A serving robot's battery pack stands on a painted steel plate between two steel walls. Design the insulating piece that keeps it off the steel and lets it slide out to the front for replacement.

Take the pack's middle on the plate's top as datum, y to the rear. The pack is 180 wide, 220 long and 98 mm high, weighs 6.5 kg, and has edges rounded by at least 4 mm. The walls' inner faces stand at x = ±92, from y = −114 to 71. The plate is round, with a radius of 246 about y = 26. Ahead of y = −112, a clamp and a camera bracket need the strip within x = ±42.

The pack must not catch on anything on its way out. A failing cell must not set this piece alight. 2,000 a year, indoors.

Insulation, a sliding surface and fire resistance point to flame-retardant polycarbonate sheet. At 1.5 mm it fits between pack and wall with 0.5 mm to spare on each side.

The blank is cut on a steel-rule die, which suits thin plastic and needs no mould. Its two sides are then bent up hot, to 40 mm. They hold the pack's foot in place, and above them air separates it from the walls. The inside bends have a radius of 1.5 mm, so the pack's rounder edges don't ride up on them.

The floor is as long as the pack. If it ended there, the pack would drop 1.5 mm onto the plate on its way out, and catch on the edge on its way back. So two runners, each 40 mm wide, carry the same surface 90 mm further forward, nearly to the plate's edge. They start at x = 46 mm, which leaves the strip for clamp and camera free. Their corners are rounded by 10 mm.

The underside is self-adhesive and sticks to the plate. Loose, the tray could come out with the pack.

The model, in CadQuery:

```python
"""Battery tray. It lies between the pack and the steel under it and beside its foot. Its two runners reach nearly to the plate's front edge."""

import cadquery as cq

SHEET_T = 2
BATTERY_SIZE = (180, 220, 98)
LINING_T, LINING_H, RUNNER_X, RUNNER_SIZE, RUNNER_R = 1.5, 40, 66, (40, 90), 10  # the insulating tray that the pack slides in on and stands in
HOUSING_X = 94

t, (wide, long) = LINING_T, RUNNER_SIZE
x, end = HOUSING_X - SHEET_T, BATTERY_SIZE[1] / 2

# a bent strip; the inner radius is one thickness
inside = (
    cq.Workplane("XY", origin=(0, 0, t))
    .box(2 * (x - t), 2 * end, LINING_H - t, centered=(True, True, False))
    .edges("|Y and <Z")
    .fillet(t)
)
tray = (
    cq.Workplane("XY")
    .box(2 * x, 2 * end, LINING_H, centered=(True, True, False))
    .edges("|Y and <Z")
    .fillet(2 * t)
    .cut(inside)
)

runners = (
    cq.Workplane("XY")
    .pushPoints([(RUNNER_X, -end), (-RUNNER_X, -end)])
    .rect(wide, 2 * long)
    .extrude(t)
    .edges("|Z")
    .fillet(RUNNER_R)
)

result = tray.union(runners)
```
